This is the shaft that turns the driven wheels of a small classroom car; 50,000 a year. Measure x from the car's middle.

It runs in 2.15 mm holes in steel legs, from x 37.55 to 38.35 on each side. Pupils push the other pieces on by hand, with 150 N at most:

- stop collars, x 38.65 to 42.15 on each side, bore 1.93;
- a gear, gripping from x 44.7 to 46.5, bore 1.94;
- wheels, whose blind bores end at x -51 and +55.5 and grip at 1.94 over the last 2.8 mm.

These gripping bores vary by ±0.032 and must stay at least 0.015 mm tight. The bores of gear and wheels open with a 2.05 mm mouth that has to slip on freely.

The motor can put 7.5 mN m into the gear. The right wheel carries 8 N at x 51.3 when someone leans on the car.

Every piece on this shaft either runs on it or grips it, so a plain rod is enough, with no steps or flats. Its length follows from the two blind bores: 51 + 55.5 = 106.5 mm, so that both wheels are pushed home.

At 2 mm the bending under the right wheel is 8 × 13.35 / 0.785 = 136 MPa, and the motor's torque adds only 5 MPa of shear. Hard-drawn C45 wire carries that easily and stays straight. It is straightened, cut and chamfered 0.3 mm at both ends so that the bores start without shaving.

Diameter matters more than strength here. The wire is held to ±0.015 mm and gets 3 µm of nickel, which gives 1.991 to 2.021 mm. The thinnest is still 0.019 mm tight in a 1.972 mm bore, and the thickest slips into the 2.05 mm mouths. Thicker plating would use up that room.

CAD program (CadQuery, mm):

```python
"""Driven axle, drawn along z: z here is the brief's x, from the car's middle."""

import cadquery as cq

LEAD_IN = 0.3
AXLE_D = 2.0
WHEEL_X = 43.0  # open rim, from the car's middle
GEAR_WHEEL_X = 47.5  # the wheel beside the gear stands further out
HUB_BORE_DEPTH = 8.0  # the axle is pushed home to its floor
AXLE_END, GEAR_AXLE_END = WHEEL_X + HUB_BORE_DEPTH, GEAR_WHEEL_X + HUB_BORE_DEPTH
right_end = GEAR_AXLE_END

axle = (
    cq.Workplane("XY")
    .workplane(offset=-AXLE_END)
    .circle(AXLE_D / 2)
    .extrude(AXLE_END + right_end)
    .edges("%CIRCLE")
    .chamfer(LEAD_IN)
)

result = axle
```
